Four drone batteries lie side by side on a deck and must not slide lengthwise; one of these stops stands at each end of the row. From the deck's centre and top face, the packs end at y 96.5, span x ±134 and rest on pads 5 mm high. Each weighs 1.96 kg, so the stop may feel 77 N. M4 studs come down through the deck at (±68.5, 122), under posts 8 mm across that clamp whatever lies there, 3 mm thick. The deck's edge lies at y 130 behind the posts and runs from (93, 130) to (143, 80) at the corners. Battery plugs begin 39 mm above the deck. Crews drop the packs in from above, often with gloves on. The yearly need is 80.

An upright wall with a foot under the posts does this in one piece. At 80 a year it is sintered in PA12, which needs no mould and does not scrape the packs.

The wall is 240 mm long, 3 mm thick and 18 mm high, and stands 0.5 mm from the packs. It reaches 13 mm up their ends, well below the plugs. If all 77 N bore near its top, the stress at its root would be 77 × 13.5 / (240 × 3² / 6) = 2.9 MPa.

A 1.5 mm chamfer along the top inner edge guides a pack in. The wall stops at x ±120, where the deck's corner cuts in, and still covers 50 of the outer packs' 64 mm.

The foot is 3 mm thick and widens round the two post holes. The posts clamp it, so it needs no screws of its own.

The part in CadQuery (millimetres):

```python
"""Pack guide. End stop for the four packs"""

import cadquery as cq

CLEAR = {3: 3.4, 4: 4.5}
LID_POSTS = [(x, y) for x in (-68.5, 68.5) for y in (-122, 122)]
PACK = (64, 193, 76)
GUIDE_FLANGE = 3


def mirrored(half):
    """The points of a right half, followed by those of the left."""
    return [*half, *[(-x, y) for x, y in half[::-1]]]


y, (post_x, post_y) = PACK[1] / 2 + 0.5, LID_POSTS[-1]
flange = (
    cq.Workplane("XY")
    .polyline(mirrored([(120, y), (120, y + 5), (post_x + 10, post_y + 8), (post_x - 10, post_y + 8), (post_x - 24, y + 10)]))
    .close()
    .pushPoints([p for p in LID_POSTS if p[1] > 0])
    .circle(CLEAR[4] / 2)
    .extrude(GUIDE_FLANGE)
)
wall = cq.Workplane("XY", origin=(0, y, 0)).box(240, 3, 18, centered=(True, False, False))

result = flange.union(wall).faces(">Z").edges("<Y").chamfer(1.5)
```
